We need the mating face of a 230 V, 4.35 A outdoor plug: IP67, -40 to 65 °C, 300,000 a year, one per inverter.

Zero is the front rim of the plug's PC V0 shell, positive towards the socket. The shell's recess is 16.6 x 31.1 mm at 0 and 16.4 x 30.0 mm at -3 mm, with 6.8 mm corners. There a ledge 0.9 mm wide runs round. Your part closes it watertight, for good.

It carries three brass contacts in a row along the recess, 6.5 mm apart, earth in the middle. Live and neutral reach from -10.5 to 11.5 mm; earth sits 2 mm further forward. Each has a 3.4 mm shank, a 4.6 mm collar and a 2.5 mm pin. Cores are soldered into the rear 5 mm.

The socket will be made to suit you, with contact sleeves up to 4 mm across and two sprung latch fingers, released by a tool. It must mate one way only. An 80 N tug on the lead ends at the latches.

The contacts have to be held and sealed at once, so the insert is moulded round their shanks and collars. PC V0 resists flame beside live metal and welds to the shell.

A 3 mm plate fills the recess with 0.05 mm of play all round. A ridge under its edge, 0.4 mm high and 0.75 mm wide at the root, melts onto the ledge under ultrasound. The tug gives 80 N / (78 x 0.75 mm²) = 1.4 MPa there. Behind the plate, 1.4 mm walls keep stray strands from bridging the solder cups.

In front, a shroud 15.5 mm high guards the pins, whose tips stay 4 mm below its rim, and 2 mm for earth. Each pin stands in a bore of 4.1 mm or more, which admits the socket's sleeve. A rib off both centre lines stops the plug going in turned round.

The latch fingers enter two pockets and catch under an edge 5.5 mm above the shell, where a tool can reach them. These catches lie outside the plate's outline, so the lower mould half forms them without slides.

The model, in CadQuery:

```python
"""AC plug insert. z = 0 under the head: a plate in the shell's mouth, the keyed shroud round three contacts, and two latch pockets."""

import cadquery as cq

SHELL_L = 46
SHELL_NECK = (18.5, 18.5)
SHELL_MOUTH = (21, 35.5)
SHELL_R = 9
HEAD_L, HEAD, EAR_W, EAR_SPAN, EAR_GAP, PLATE_T = 15.5, (18, 26), 9, 36.5, 5.5, 3
MOUTH_WALL = 2.2
DIRECTOR = 0.4
AC_KEY = (2.6, 1.5)
AC_KEY_AT = (6.3, 3)
AC_PITCH, AC_PIN, AC_SHANK, AC_SEAT, EARTH_LEAD = 6.5, 2.5, 3.4, -3.5, 2
AC_SEATS = [(0, AC_PITCH, AC_SEAT), (0, 0, AC_SEAT + EARTH_LEAD), (0, -AC_PITCH, AC_SEAT)]  # live, earth, neutral: the earth makes first and breaks last


def turned(profile):
    """A solid of revolution about z, from (diameter, z) corners."""
    return (
        cq.Workplane("XZ")
        .polyline([(d / 2, z) for d, z in profile])
        .close()
        .revolve(360, (0, 0, 0), (0, 1, 0))
    )


AC_CONTACT = [(0, -2), (2, -2), (2, -7), (AC_SHANK, -7), (AC_SHANK, 1.5), (4.6, 1.5), (4.6, 3), (AC_SHANK, 3), (AC_SHANK, 5), (AC_PIN, 5.5), (AC_PIN, 14.3), (1.3, 15), (0, 15)]


def make_ac_contact():
    return turned(AC_CONTACT)


def rounded(width, height, radius):
    """A rectangle with rounded corners."""
    return cq.Sketch().rect(width, height).vertices().fillet(radius)


# the plate follows the flare of the grip, from its round neck to its flat mouth
inset = MOUTH_WALL + 0.05
mouth = [m - 2 * inset for m in SHELL_MOUTH]
rim = [
    n + (m - n) * (SHELL_L - PLATE_T) / SHELL_L - 2 * inset
    for n, m in zip(SHELL_NECK, SHELL_MOUTH)
]
ledge = cq.Workplane("XY", origin=(0, 0, -PLATE_T))
plate = ledge.placeSketch(
    rounded(*rim, SHELL_R - inset),
    rounded(*mouth, SHELL_R - inset).moved(cq.Location(cq.Vector(0, 0, PLATE_T))),
).loft()

# an energy director all round, drawn standing on the ledge before the horn melts it down
director, inside = [
    ledge.placeSketch(
        rounded(rim[0] - 2 * inset, rim[1] - 2 * inset, SHELL_R - MOUTH_WALL - inset)
    ).extrude(-DIRECTOR, taper=taper)
    for inset, taper in ((0.05, 30), (0.8, -30))
]
director = director.cut(inside)

# walls between the solder cups
walls = ledge.rarray(1, AC_PITCH, 1, 2).rect(8, 1.4).extrude(-7.5, taper=1)

head = cq.Workplane("XY").placeSketch(rounded(*HEAD, HEAD[0] / 2 - 1.5)).extrude(HEAD_L, taper=1)
ears = cq.Workplane("XY").placeSketch(rounded(EAR_W, EAR_SPAN, 2.5)).extrude(HEAD_L, taper=1)
gaps = (
    cq.Workplane("XY")
    .rarray(1, SHELL_MOUTH[1] - 2 * MOUTH_WALL - 0.1 + EAR_W, 1, 2)
    .rect(2 * EAR_W, EAR_W)
    .extrude(EAR_GAP)
)

part = plate.union(director).union(walls).union(head).union(ears).cut(gaps)

for y, pocket in (
    (0, rounded(HEAD[0] - 4, HEAD[1] - 3.6, HEAD[0] / 2 - 3.5)),
    ((EAR_SPAN - 7) / 2, rounded(EAR_W - 4, 3.4, 0.8)),
    (-(EAR_SPAN - 7) / 2, rounded(EAR_W - 4, 3.4, 0.8)),
):
    part = part.cut(
        cq.Workplane("XY", origin=(0, y, HEAD_L)).placeSketch(pocket).extrude(-HEAD_L, taper=1)
    )

shroud = cq.Workplane("XY").slot2D(2 * AC_PITCH + 6.8, 6.8, 90).extrude(HEAD_L - 1.5, taper=0.6)
# a rib off both centre lines, so that it mates one way only
key = cq.Workplane("XY").moveTo(*AC_KEY_AT).rect(*AC_KEY).extrude(HEAD_L - 1.5, taper=0.6)
part = part.union(shroud).union(key)

bore = turned([(0, 5), (4.1, 5), (4.4, HEAD_L - AC_SEAT), (0, HEAD_L - AC_SEAT)])
contact = make_ac_contact()
for seat in AC_SEATS:
    part = part.cut(bore.translate(seat)).cut(contact.translate(seat))

result = part
```
